Rear half of a toy-size robot's head. The front half exists; the two close round a neck post. Datum: the seam plane, the middle, and the head's underside.

- Outline at the seam, half width at height: 18.5 at 0, 26.3 at 19.5, 30.3 at 43.5, 21.5 at 58, 5 at 63.5 mm.
- The front half has screw bosses 25 mm either side, 29 mm up, for 2.2 x 9.5 mm thread-forming screws put in from behind, at least 6 mm deep.
- The neck post is 14 x 14 mm, centred on the seam. Its groove takes a floor up to 2.4 mm thick.
- The chest's rear frame stands 18 mm behind the seam, with lugs up to 3.7 mm above the datum.
- The robot, 1.7 kg, falls on its back at times.
- 3,000 a year.

This is a light cover that must look right and survive falls, so it is an ABS moulding with a wall of about 2 mm. The skin bulges to 30 mm behind the seam, and the round shape stiffens it. At the nape it draws in to 12 mm, to stay ahead of the chest frame's lugs.

The mould opens square to the seam, and every surface leans to suit, except in the two screw holes, which are straight but only 3 mm long. The floor has half of the neck's opening, 14.5 mm wide and 7.2 mm deep, which leaves 0.2 mm behind the post.

The screws sit close to the sides, where the head is only about 28 mm to each side. A round well there would leave a sliver of wall outside it, so the wells are slots that open through the side. They end 3 mm from the seam. A 9.5 mm screw then reaches 6.5 mm into the front half.

CAD program (FreeCAD, mm):

```python
"""Helmet back: Y is up, with the head's underside at 145.5; Z points back from the seam."""

import math
import FreeCAD as App
import Part
from FreeCAD import Vector

DRAFT = 0.6
TAPPING_HOLE = 2.4
TAPPING_SINK = 4.6
NECK_POST = 14
SHELL_SCREW_SEAT = 3
HEAD_LOW = 145.5
HEAD_MIDDLE = 177
HEAD_R = 30
HEAD_WALL = 2
HEAD_SCREW = (25, 174.5)
Z = Vector(0, 0, 1)


def slope(degrees):
    return math.tan(math.radians(degrees))


def pocket(spot, size, depth, draft):
    """A rectangular pocket from the seam along Z, narrowing by its draft and open below the seam."""
    sections = []
    for z in (-1, depth):
        x, y = size[0] / 2 - z * slope(draft), size[1] / 2 - z * slope(draft)
        corners = [(-x, -y), (x, -y), (x, y), (-x, y), (-x, -y)]
        sections.append(Part.makePolygon([spot + Vector(a, b, z) for a, b in corners]))
    return Part.makeLoft(sections, True, True)


def both_sides(points):
    """An outline from its right half."""
    return [*points, *[(-x, y) for x, y in reversed(points) if x]]


HELMET = [(HEAD_LOW, 18.5, 12), (154, 22.8, 21), (165, 26.3, 27.3),
          (178, 29, 30.2), (189, 30.3, 30.2), (197, 28.2, 27),
          (203.5, 21.5, 20.5), (207.5, 12.5, 12.3), (209, 5, 5)]  # height, half width, depth behind the seam


def helmet_body(inset):
    """The back half of the helmet's skin, or the room so far inside it: Y is up, with the head's underside at HEAD_LOW, Z points away from the seam."""
    k, lean, sections = 1 - inset / HEAD_R, slope(5), []
    seam = -2 if inset else 0
    for n, (height, half, behind) in enumerate(HELMET):
        tilt = slope(1) if n == 0 else -slope(3) if n == len(HELMET) - 1 else 0

        def at(x, d):
            return Vector(k * x, HEAD_MIDDLE + k * (height + tilt * d - HEAD_MIDDLE), k * d)

        ends = [at(half - lean * seam, seam), at(lean * seam - half, seam)]
        poles = both_sides([(half - 0.75 * lean * behind, 0.75 * behind), (0.9 * half, 1.225 * behind)])
        back = Part.BezierCurve()
        back.setPoles([ends[0], *[at(x, d) for x, d in poles], ends[1]])
        sections.append(Part.Wire([back.toShape(), Part.makeLine(ends[1], ends[0])]))
    return Part.makeLoft(sections, True, False, False, 8)


def slot(x, y, z, length, r):
    """A slot's outline along X, with its ends' centres length apart."""
    left, right = x - length / 2, x + length / 2
    return Part.Wire([
        Part.makeCircle(r, Vector(right, y, z), Z, -90, 90),
        Part.makeLine(Vector(right, y + r, z), Vector(left, y + r, z)),
        Part.makeCircle(r, Vector(left, y, z), Z, 90, 270),
        Part.makeLine(Vector(left, y - r, z), Vector(right, y - r, z)),
    ])


def screw_wells(width, depth):
    """They lead to the helmet's two screws, and are open to its sides."""
    wells = []
    for s in (1, -1):
        x, y = s * (HEAD_SCREW[0] + 3), HEAD_SCREW[1]
        outer = slot(x, y, 30, 6, width / 2)
        inner = slot(x, y, 30 - depth, 6, width / 2 - depth * slope(DRAFT))
        wells.append(Part.makeLoft([outer, inner], True, True))
    return wells


# Shell, screw bosses and half of the neck's hole
room = helmet_body(HEAD_WALL)
for well in screw_wells(TAPPING_SINK + 3.6, 33):
    room = room.cut(well)
helmet = helmet_body(0).cut(room)
helmet = helmet.cut(pocket(Vector(0, HEAD_LOW + 1, 0), (NECK_POST + 0.5, 5), NECK_POST / 2 + 0.2, 1))

for well in screw_wells(TAPPING_SINK + 0.4, 30 - SHELL_SCREW_SEAT):
    helmet = helmet.cut(well)
for s in (1, -1):
    helmet = helmet.cut(Part.makeCylinder(TAPPING_HOLE / 2, SHELL_SCREW_SEAT + 2, Vector(s * HEAD_SCREW[0], HEAD_SCREW[1], -1), Z))

result = helmet
Part.show(result)
```
